- 60 a year, for use outdoors under vibration.
- Job: closes a small aerial holder round a drone's arm from below.
- Arm: carbon tube, 50 mm outside, level and undrilled. All heights are from its axis.
- Upper half: 30 mm long along the tube, carrying a 20 g aerial. Its joint face is 0.5 mm above the axis, and its ears are 4 mm thick with 3.4 mm holes.
- Screws: four 2.9 × 13 mm tapping screws come down through those ears, 8 mm to each side along the tube and 33 mm to each side across it. They must find their hold in this part.

This part has to pull the holder tight and give the screws something to bite in. It is a half ring, 4 mm thick and 30 mm long, to match the upper half.

Its joint face lies 0.5 mm below the axis. The 1 mm gap between the halves lets the screws press both rings on the tube.

The ears are 10 mm thick. A 13 mm screw loses 4 mm in the upper ear and 1 mm in the gap, so 8 mm is left to cut its own thread in a 2.4 mm hole. That saves nuts or inserts under the arm. The holes run right through, so loose powder and water leave them.

I print it in PA12 powder: the nylon takes tapping screws well, and 60 a year pay for no mould.

The model, in build123d:

```python
"""Aerial clamp, drawn upside down: z = 0 is the tube's axis, and the joint face lies at z = 0.5 with the ring above it. Turn it over about x to fit it."""

from build123d import *

TUBE_D = 50
SPLIT = 0.5  # half the gap of a split clamp
CLEAR = {3: 3.4, 4: 4.5, 5: 5.5, 6: 6.6, 8: 8.5}
STUB_W = 30
STUB_TOP = 52
STUB_EAR = (8, 33)
HINGE_D = 58
LOW, HIGH = (Align.CENTER, Align.CENTER, Align.MIN), (Align.CENTER, Align.CENTER, Align.MAX)
FLIP = Rot(180, 0, 0)
TO_X = Rot(0, 90, 0)


def corners(x, y):
    return [(i * x, j * y) for i in (-1, 1) for j in (-1, 1)]


def at(points, z=0, turn=Rot()):
    return [Pos(x, y, z) * turn for x, y in points]


def holes(places, d, depth):
    with Locations(*places):
        Cylinder(d / 2, depth, align=HIGH, mode=Mode.SUBTRACT)


socket = False

with BuildPart() as half:
    with Locations(TO_X):
        Cylinder(HINGE_D / 2, STUB_W)
    with Locations((0, 0, SPLIT)):
        Box(STUB_W, 2 * STUB_EAR[1] + 9, 4 if socket else 10, align=LOW)
    if socket:
        Cylinder(STUB_W / 2 - 0.5, STUB_TOP, align=LOW)
        holes([Pos(0, 0, STUB_TOP)], 7, 12)
        with Locations((0, 0, 36)):  # window for the coaxial lead
            Box(5, STUB_W + 2, 9, mode=Mode.SUBTRACT)
    split(bisect_by=Plane.XY.offset(SPLIT))
    with Locations(TO_X):
        Cylinder(TUBE_D / 2, STUB_W, mode=Mode.SUBTRACT)
    holes(at(corners(*STUB_EAR), SPLIT, FLIP), CLEAR[3] if socket else 2.4, 10)

result = half.part
```
